- Pumps water up through a pool robot: 17 m³/h against 0.05 bar.
- Datum: shoulder on the motor shaft where its flats begin, Z up.
- Shaft: 8 mm, two flats 6 mm apart, ending at Z 17, with a tapped M4 hole for a screw and 9 mm lock washer.
- Surrounding ring: bore 70 mm at its top, Z 35, and 70.8 mm at its bottom, Z −5.
- Fixed guide vanes and their hub start at Z 41.
- Motor: 2,800 rpm, one way, clockwise seen from above; 0.27 N m rated, 0.6 N m at peak.
- Chlorinated water, 6 to 34 °C, with some grit.
- 6,000 a year.

High flow at low pressure calls for an axial screw. The useful power is 4.7 litres/s x 5 kPa = 24 W, and the motor gives 79 W, so an efficiency of 30% is enough.

Three blades, 12 mm high, each wind through a quarter turn: 48 mm of pitch. Without slip that would pass about 30 m³/h, which leaves room for losses. The diameter of 67 mm gives about 1.8 mm of tip gap at the height of the blades, so grit can pass.

The blades don't overlap when seen from above. Two mould halves can therefore part along them without slides, in glass-filled PP. The blades thicken toward the hub, where they bend most.

The bore has two flats and a slight taper for moulding. Its floor, 2.5 mm thick, sits on the shaft's end under the screw. This sets the height and keeps the hub 1 mm off the shoulder.

The model, in build123d:

```python
"""Impeller. Heights count from the robot's axles here: the shoulder on the shaft, Z 0 in the brief, is at Z 191."""

import math
from build123d import *

SHAFT_D = 8
SHAFT_FLAT = 3
IMPELLER_D, IMPELLER_LOW, IMPELLER_HIGH, IMPELLER_TOP, BLADES, BLADE_TWIST, PUMP_SHAFT_END = 67, 192, 204, 214, 3, 90, 208  # 48 mm of pitch: 0.24 N m at 17 m3/h
BLADE_HALF, BLADE_FLARE = 8, 8  # half the angle of a blade's section at the tip, and what it gains toward the hub, where it is thickest
CUT = Mode.SUBTRACT


def tan(degrees):
    return math.tan(math.radians(degrees))


def polar(r, degrees):
    return r * math.cos(math.radians(degrees)), r * math.sin(math.radians(degrees))


def rect(wide, high, r=0, at=(0, 0)):
    return [(at[0] + sx * wide / 2, at[1] + sy * high / 2, r) for sx, sy in ((1, -1), (1, 1), (-1, 1), (-1, -1))]


def outline(corners, inset=0, z=0):
    """A sketch from its corners (x, y, radius), with every side moved inward by inset."""
    spots = [Vector(c[0], c[1], z) for c in corners]
    hand = math.copysign(1, sum(a.cross(b).Z for a, b in zip(spots, spots[1:] + spots[:1])))
    turns = []
    for k, spot in enumerate(spots):
        a, b = (spot - spots[k - 1]).normalized(), (spots[(k + 1) % len(spots)] - spot).normalized()
        spot += Vector(-a.Y - b.Y, a.X + b.X) * (hand * inset / (1 + a.dot(b)))
        bend = math.atan2(a.cross(b).Z, a.dot(b))
        r = max(corners[k][2] - inset * math.copysign(1, bend * hand), 0.2) if corners[k][2:] and corners[k][2] else 0
        leg = r * math.tan(abs(bend) / 2)
        turns.append((spot - a * leg, spot + (b - a).normalized() * (r / math.cos(bend / 2) - r) if r else None, spot + b * leg))
    edges = []
    for (start, middle, end), following in zip(turns, turns[1:] + turns[:1]):
        if middle is not None:
            edges.append(Edge.make_three_point_arc(start, middle, end))
        if (following[0] - end).length > 1e-6:
            edges.append(Edge.make_line(end, following[0]))
    return Face(Wire(edges))


def tapered(corners, z0, z1, draft=1, inset=0, edge=0):
    """The sketch extruded from z0 to z1 with draft; edge rounds its far end."""
    near, far = outline(corners, inset, z0), outline(corners, inset + abs(z1 - z0) * tan(draft), z1)
    solid = Solid.make_loft([near.outer_wire(), far.outer_wire()], ruled=True) if draft else Solid.extrude(near, (0, 0, z1 - z0))
    return solid.fillet(edge, [e for e in solid.edges() if abs(e.position_at(0.5).Z - z1) < 1e-4]) if edge > 0 else solid


def turned(section):
    """A half section (r, z, radius) revolved about Z."""
    return Solid.revolve(Plane.XZ.location * outline(section), 360, Axis.Z)


def peg(d, z0, z1, at=(0, 0), draft=0.5):
    """A round boss or core pin, d across at z0 and drafted toward z1."""
    return Pos(*at) * turned([(0, z0), (d / 2, z0), (d / 2 - abs(z1 - z0) * tan(draft), z1), (0, z1)])


def brick(x0, x1, y0, y1, z0, z1):
    return Solid.make_box(abs(x1 - x0), abs(y1 - y0), abs(z1 - z0), Plane((min(x0, x1), min(y0, y1), min(z0, z1))))


def around(solid, count, start=0):
    return [Rot(0, 0, start + 360 * k / count) * solid for k in range(count)]


def cut(*solids):
    add(list(solids), mode=CUT)


def join(*solids):
    add(list(solids))


def flatted(floor, mouth, play=0, draft=0):
    """A shaft end with two flats, or the bore for it."""
    return peg(SHAFT_D + 2 * play, floor, mouth, draft=-draft) & tapered(rect(2 * (SHAFT_FLAT + play), 20), floor, mouth, -draft)


def screw_sector(first, last, r, low=IMPELLER_LOW, high=IMPELLER_HIGH, inner=6, flare=0):
    """A sector between two angles, wider by flare on each side at its inner end, wound up along the helix of the impeller's blades."""
    twist = BLADE_TWIST / (IMPELLER_HIGH - IMPELLER_LOW)
    at = lambda radius, angle: (*polar(radius, angle + twist * (low - IMPELLER_LOW)), low)
    middle = (first + last) / 2
    sector = Face(Wire([Edge.make_line(at(inner, first - flare), at(r, first)), Edge.make_three_point_arc(at(r, first), at(r, middle), at(r, last)),
                        Edge.make_line(at(r, last), at(inner, last + flare)), Edge.make_three_point_arc(at(inner, last + flare), at(inner, middle), at(inner, first - flare))]))
    return Solid.extrude_linear_with_rotation(sector, (0, 0, low), (0, 0, high - low), twist * (high - low))


def blade_quarter():
    """The quarter turn that one blade covers; it ends the blade in blunt edges."""
    return brick(0, IMPELLER_D, 0, IMPELLER_D, IMPELLER_LOW, IMPELLER_HIGH)


def under_blades(r):
    return around(screw_sector(0, BLADE_TWIST + 10, r, inner=5.5) & blade_quarter(), BLADES)


with BuildPart() as impeller:
    revolve(Plane.XZ * outline([(0, IMPELLER_LOW), (7.4, IMPELLER_LOW), (7, IMPELLER_TOP), (4.9, IMPELLER_TOP), (4.8, PUMP_SHAFT_END + 2.5), (2.2, PUMP_SHAFT_END + 2.5), (2.2, PUMP_SHAFT_END), (0, PUMP_SHAFT_END)]))
    join(*[room & peg(15, IMPELLER_LOW - 1, IMPELLER_HIGH + 1, draft=-1) for room in under_blades(9)])  # under a blade the hub is drafted the other way
    join(*around(screw_sector(-BLADE_HALF, BLADE_HALF, IMPELLER_D / 2, flare=BLADE_FLARE) & blade_quarter(), BLADES))
    cut(flatted(PUMP_SHAFT_END, IMPELLER_LOW - 1, 0.01, 0.65))

result = impeller.part
```
